Four of these carry the motors of a quadcopter, 400 a year, and the speed controller's supply and signal leads run inside. Distances are from the inner end, which stops on a shoulder. A clamp with a 20.15 mm bore holds the first 48.5 mm, and M2.5 screws enter from above and below at 10 mm to stop twisting. Motor clamps for a 20 mm diameter sit at 259 and 295 mm, each 6 mm long, and a 6 mm spacer passes vertically through at 240 mm. The harness leaves downward at 211 mm; its plug measures 10 by 5.2 mm, and a grommet for a 12 mm hole follows it. The rotor lifts with up to 28 N at 277 mm, and the arm's own bending there should stay under 0.5 mm. Mass counts, and carbon fibre isn't available.

Strength is no problem: 28 N × 228.5 mm over a section modulus of 430 mm³ gives 15 MPa at the clamp. Stiffness sets the wall. In 6061-T6 with a 16.4 mm bore the motor rises about 0.4 mm, inside the limit, and the tube weighs about 83 g.

It is sawn to 301 mm from drawn tube, which leaves 3 mm beyond the outer motor clamp, then drilled in a jig so that all the holes share one angle. The anti-twist screws get 2.7 mm holes through both walls and can end inside the wall, clear of the leads. The spacer's hole is 6.1 mm, a close fit, because it keeps the motor upright. The 12 mm lead port goes through the lower wall only. It passes the plug's 11.3 mm diagonal, so the harness can be made complete beforehand. Black anodising protects the surface.

The part in CadQuery (millimetres):

```python
"""Arm tube. Along x, from its inner end."""

import cadquery as cq

LOBE_SCREW_R = 113
PIN_HOLE = 2.7
MOTOR_R = 380
ARM_D = 20
ARM_ID = 16.4  # stiffness sets this wall, and the aircraft's mass limits it
ARM_ROOT = 103
ARM_L = 301
LEAD_PORT_R = 314
LEAD_PORT_D = 12
MOUNT_PIN_X = -37
MOUNT_PIN_HOLE = 6.1

tube = cq.Workplane("YZ").circle(ARM_D / 2).circle(ARM_ID / 2).extrude(ARM_L)

pin_hole = (
    cq.Workplane("XY")
    .moveTo(LOBE_SCREW_R - ARM_ROOT, 0)
    .circle(PIN_HOLE / 2)
    .extrude(ARM_D, both=True)
)
mount_pin_hole = (
    cq.Workplane("XY")
    .moveTo(MOTOR_R + MOUNT_PIN_X - ARM_ROOT, 0)
    .circle(MOUNT_PIN_HOLE / 2)
    .extrude(ARM_D, both=True)
)
lead_port = (
    cq.Workplane("XY")
    .moveTo(LEAD_PORT_R - ARM_ROOT, 0)
    .circle(LEAD_PORT_D / 2)
    .extrude(-ARM_D)
)

result = tube.cut(pin_hole).cut(mount_pin_hole).cut(lead_port)
```
